- **Job:** hangs a spray atomizer under a drone's motor mount, and lets it swing aside when it hits a branch or the ground.
- **Datum:** the mount's flat underside, z 0, on the vertical axis.
- **Mount:** two M4 threads at y ±22. On the axis is a cavity 27 mm across, which narrows to a 14 mm hole that leads on into a carbon tube, 50 mm across and along x. The tube's wall ends at z 22 in the middle, and at z 23.1 at the hole's sides, y ±7.
- **Fastening set:** flanged limiters with a 6 mm barrel, which leave 3.4 mm under their flanges, 10.5 mm across.
- **Stalk below:** a two-part shell, closed round this piece from the sides. Its top is 2.4 mm thick, with the upper face at z -57, and has a 24 mm hole with two opposite notches, 32 mm across in y and 7.6 mm wide at their ends.
- **Cable:** 5.4 mm, through the middle, without chafing.
- **Load:** about 0.6 kg, centred some 40 mm off the axis toward -x, which bends the neck with 0.24 N m; and 0.4 N m of twist.
- **Environment:** water-based spray, sun, 0 to 40 °C.
- **Number:** 40,000 a year.

It has to bend but not twist loose, so it is one thick-walled rubber sleeve in EPDM, which stands sun and water-based spray. It is transfer moulded round a core that draws out along the axis.

The top is a flange 34 × 56 × 4 mm. The limiters squeeze it to 3.4 mm, but only under their own flanges, so it doesn't seal all round the cavity. The spigot is 13.4 mm across in the mount's 14 mm hole, and alone would let spray pass into the tube. So it has a rib 14.6 mm across at z 18, which the hole squeezes by 0.3 mm all round.

The tapered spigot rises through the mount and the tube's hole to z 24, to keep the cable off the carbon. If it ended at z 22.5, just past the wall's middle, the carbon edge at the hole's sides would stand 0.6 mm higher and could chafe the cable. At z 24 the rubber stands 0.9 mm past that edge.

The body is 32 to 34 mm across, with a waist of 28 mm between z -21 and -31. The bore is 14 mm, so the waist has a 7 mm wall: it bends there first. In rubber of 60 Shore A, the off-centre weight alone makes the atomizer lean by about 3°.

At the foot, a groove 24 mm across and 2.5 mm high takes the stalk's top, with a lip below that carries the weight. Round rubber in a round hole would turn, so two keys across the groove fill the notches and take the twist.

The model, in CadQuery:

```python
"""Atomizer neck. A rubber sleeve that lets the atomizer give way; two keys in its groove keep the stalk from turning. Its spigot lines the cable's hole in the mount and in the tube. z = 0 on the tube's axis, 45 above the mount's underside."""

import cadquery as cq

RIGHT, LEFT = -1, 1
SIDES = (RIGHT, LEFT)
TUBE_D = 50
TUBE_WALL = 2
CAP_BOTTOM = -45
NECK_SCREW = 22
NECK_D = 34
STALK_Z = (-102, -226)


def turned(points):
    """Revolves (radius, height) about the z axis."""
    return cq.Workplane("XZ").polyline(points).close().revolve(360, (0, 0), (0, 1))


NECK_FLANGE = 4
NECK_LINER_Z, NECK_END = TUBE_WALL + 2 - TUBE_D / 2, STALK_Z[0] - 6  # the liner ends 0.9 past the carbon edge at the hole's sides
NECK_RIB_Z = CAP_BOTTOM + 18  # the rib seals in the mount's 14 mm hole
NECK_KEYS = [(-3.8, -16), (3.8, -16), (4.6, 0), (3.8, 16), (-3.8, 16), (-4.6, 0)]

top, r, groove = CAP_BOTTOM - NECK_FLANGE, NECK_D / 2, STALK_Z[0]

flange = cq.Workplane("XY", origin=(0, 0, top)).rect(34, 56).extrude(NECK_FLANGE).edges("|Z").fillet(12)
sleeve = turned([
    (0, top), (r - 1, top), (r - 1, -60), (r - 3, -66), (r - 3, -76), (r, -82), (r, groove),
    (12, groove), (12, groove - 2.5), (13.5, groove - 2.5), (13, NECK_END), (0, NECK_END),
])
keys = cq.Workplane("XY", origin=(0, 0, NECK_END)).polyline(NECK_KEYS).close().extrude(groove - NECK_END).edges("|Z").fillet(1)
spigot = turned([
    (0, CAP_BOTTOM), (9, CAP_BOTTOM), (6.8, CAP_BOTTOM + 14),
    (6.7, NECK_RIB_Z - 1), (7.3, NECK_RIB_Z - 0.4), (7.3, NECK_RIB_Z + 0.4), (6.7, NECK_RIB_Z + 1),
    (6.6, NECK_LINER_Z), (0, NECK_LINER_Z),
])
bore = turned([
    (0, NECK_END), (7, NECK_END), (7, CAP_BOTTOM), (5.2, CAP_BOTTOM + 14), (5.2, NECK_LINER_Z), (0, NECK_LINER_Z),
])
screws = (
    cq.Workplane("XY", origin=(0, 0, top))
    .pushPoints([(0, side * NECK_SCREW) for side in SIDES])
    .circle(6 / 2)
    .extrude(NECK_FLANGE)
)

result = flange.union(sleeve).union(keys).union(spigot).cut(bore).cut(screws)
```
